A small solar panel stands on an arm that a child moves from one holder to another: the toy's neck, or a window mount. You are designing the foot of that arm. It snaps on a rail and carries the arm's first swivel.

Take heights from the rail's top, and lengths from the swivel's axis.
- Rail: 4.2 mm wide at the axis, from where each flank spreads by 0.7° toward both ends, with 0.6 mm bevels on top, undercut 3.7 mm down to a web of 3.2 mm. It runs from 3.2 mm in front to 9.6 mm behind. The window mount has an end stop 3.35 mm in front, which ends 0.1 mm below the rail's top. The room beside the rail is 5.25 mm deep.
- Notch: across the rail at the axis, 2.1 mm wide and 1.4 mm deep. On the neck it runs 38° askew.
- Arm's eye: 5 mm bore, 9 mm outside, from 1.5 to 7.55 mm high. A 4.5 × 1.5 mm O-ring sits in a recess at its foot and needs a pin of 4.85 mm.

The panel weighs 22 g, 60 mm from the axis. It sits in the sun at up to 60 °C. 50,000 a year.

The panel's moment is only 0.22 × 60 = 13 N mm, but the clip must not rattle or creep along the rail. I make it a channel as long as the rail, 12.8 mm, with jaws 1.3 mm thick. They are drawn 0.1 mm a side narrower than the rail, so they press along its whole length, and 0.25 mm barbs hook under its head. A 2 mm pip drops into the notch and stops it sliding.

The swivel is a split pin, 4.85 mm across, with a barb on each prong above the eye. The slit runs the full 6 mm of the pin. Each prong bends in by 0.3 mm as the eye goes on, which strains it by about 2 %, and ABS bears that many times. The O-ring at the pin's root gives the friction, so the barbs carry none of it.

Drawn along the channel and parted through the pin, it needs no slide.

The part in build123d (millimetres):

```python
"""Arm clip. A channel that snaps over the neck's rail or the window mount's, with the post on which the arm swivels.
Its jaws are drawn into the rail, and a pip in the rail's notch keeps it from sliding.
The origin lies on the swivel's axis, 5.85 above the rail's top; Y points to the front, and Z up."""

import math
from build123d import *

SLIP = 0.15
LEAST_DRAFT = 0.7
BARB = 0.35
LEDGE_PLAY = 0.05
RAIL_W, RAIL_TOP, RAIL_ENDS, RAIL_FOOT, JAW_T, JAW_DOWN = 4.2, -5.85, (3.2, -9.6), -9.55, 1.3, -10.9
RAIL_EDGE = 0.6
JAW_GRIP = 0.1
JAW_BARB = 0.25
PIP_D = 2
PIP_H = 1.2
PIVOT_D = 5
EYE_R = 4.5
EYE_H = 3.4
POST_SEAT = -4.45
POST_SLIT = 1.8


def sin(degrees):
    return math.sin(math.radians(degrees))


def tan(degrees):
    return math.tan(math.radians(degrees))


def rect(x0, x1, y0, y1, corner=0):
    return [(x0, y0, corner), (x1, y0, corner), (x1, y1, corner), (x0, y1, corner)]


def outline(points, inset=0.0, smooth=False):
    """A sketch through (x, y) or (x, y, corner radius), drawn in by inset."""
    ring = [Vector(p[0], p[1]) for p in points]
    hand = math.copysign(1, sum(a.cross(b).Z for a, b in zip(ring, ring[1:] + ring[:1])))
    moved = []
    for a, b, c in zip(ring[-1:] + ring, ring, ring[1:] + ring[:1]):
        u, v = (Vector(0, 0, hand).cross(w).normalized() for w in (b - a, c - b))
        moved.append(b + (u + v) * (inset / (1 + u.dot(v))))
    if smooth:
        return Face(Wire([Edge.make_spline(moved, periodic=True)]))
    corners = []
    for a, b, c, p in zip(moved[-1:] + moved, moved, moved[1:] + moved[:1], points):
        u, v, r = (a - b).normalized(), (c - b).normalized(), p[2] if len(p) > 2 else 0
        half = u.get_angle(v) / 2
        corners.append((b + u * (r / tan(half)), b + (u + v).normalized() * (r / sin(half) - r), b + v * (r / tan(half))) if r else (b,))
    edges = []
    for here, after in zip(corners, corners[1:] + corners[:1]):
        edges += [Edge.make_three_point_arc(*here)] if len(here) > 1 else []
        edges.append(Edge.make_line(here[-1], after[0]))
    return Face(Wire(edges))


def pad(points, z0, z1, on=Plane.XY, draft=0, smooth=False, mode=Mode.ADD):
    """Extrudes an outline from z0 to z1; with draft it narrows toward z1."""
    start = on.offset(z0) * outline(points, 0, smooth)
    if draft:
        loft([start, on.offset(z1) * outline(points, abs(z1 - z0) * tan(draft), smooth)], ruled=True, mode=mode)
    else:
        extrude(start, z1 - z0, dir=on.z_dir, mode=mode)


def lathe(profile, on=Plane.XY):
    """A solid of revolution about the plane's normal, from (radius, height) points; a list among them is a smooth curve."""
    runs = [[(r, 0, z) for r, z in (p if isinstance(p, list) else [p])] for p in profile]
    edges = []
    for run, after in zip(runs, runs[1:] + runs[:1]):
        edges += [Edge.make_spline(run)] if len(run) > 1 else []
        edges.append(Edge.make_line(run[-1], after[0]))
    return on * Solid.revolve(Face(Wire(edges)), 360, Axis.Z)


def turn(profile, on=Plane.XY, mode=Mode.ADD):
    add(lathe(profile, on), mode=mode)


def peg(d, z0, z1, on=Plane.XY, lead=0.0, draft=0, mode=Mode.ADD):
    """A round pin or hole from z0 to z1, with draft and a lead-in toward z1."""
    r, way = d / 2 - abs(z1 - z0) * tan(draft), math.copysign(lead, z1 - z0)
    turn([(0, z0), (d / 2, z0), *([(r, z1 - way)] if lead else []), (r - lead, z1), (0, z1)], on, mode)


def at(x, y, on=Plane.XY):
    return Plane(on.from_local_coords((x, y, 0)), on.x_dir, on.z_dir)


def barb(r, ledge, tip, on=Plane.XY, catch=BARB, ramp=0.0):
    """The end of a round pin's prong, moved out along X by catch, so that it bends no further than that; one with a ramp can be pulled out again."""
    way = math.copysign(1, tip - ledge)
    rows = [*([(0, ledge)] if ramp else []), (catch, ledge + way * ramp), (catch, ledge + way * (ramp + 0.2)), (-0.15, tip)]
    with BuildPart() as head:
        add(Solid.make_loft([Wire.make_circle(r, at(x, 0, on.offset(z))) for x, z in rows], ruled=True))
        pad(rect(0.3, 2 * r, -0.55 * r, 0.55 * r), ledge, tip, on, mode=Mode.INTERSECT)
    add(head.part)


def slot(x0, x1, root, end, reach, on=Plane.XY):
    """Frees a prong from root on; its corners are round, where the prong bends most."""
    side, r = Plane(on.origin, on.x_dir, -on.y_dir), 0.3 * (x1 - x0)
    pad([(x0, root, r), (x1, root, r), (x1, end), (x0, end)], -reach, reach, side, mode=Mode.SUBTRACT)


def barbs(r, root, ledge, tip, slit, on=Plane.XY, catch=BARB, ramp=0.0):
    """Splits a round pin from root on, and ends each prong in a barb."""
    for side in (1, -1):
        barb(r, ledge, tip, Plane(on.origin, on.x_dir * side, on.z_dir), catch, ramp)
    slot(-slit / 2, slit / 2, root, 2 * tip - ledge, r + 0.1, on)


def pivot_post(root, top, on=Plane.XY):
    """A split pin for an eye that ends at top. The eye squeezes the friction ring onto the pin's root, across the axis."""
    r, ledge = (PIVOT_D - SLIP) / 2, top + LEDGE_PLAY
    peg(2 * r, root - 0.5, ledge, on)
    barbs(r, root, ledge, ledge + 1.3, POST_SLIT, on, catch=BARB + 0.03)


inner, outer, grip = RAIL_W / 2, RAIL_W / 2 + JAW_T, RAIL_W / 2 - JAW_GRIP
side = [(outer, POST_SEAT, 2.6), (outer, JAW_DOWN), (inner - 0.05, JAW_DOWN), (grip - JAW_BARB, RAIL_FOOT - 0.5), (grip - JAW_BARB, RAIL_FOOT - 0.3), (grip, RAIL_FOOT), (inner, RAIL_TOP - RAIL_EDGE), (inner - RAIL_EDGE, RAIL_TOP)]
with BuildPart() as clip:
    for end in RAIL_ENDS:
        pad([*side, *((-x, *rest) for x, *rest in side[::-1])], 0, -end, Plane.XZ, LEAST_DRAFT)
    turn([(0, RAIL_TOP + 0.1), (EYE_R - 0.2, RAIL_TOP + 0.2), (EYE_R - 0.2, POST_SEAT - 0.03), (0, POST_SEAT + 0.04)])
    peg(PIP_D, RAIL_TOP + 0.5, RAIL_TOP - PIP_H, lead=0.3)
    pivot_post(POST_SEAT + 0.05, EYE_H / 2)

result = clip.part
```
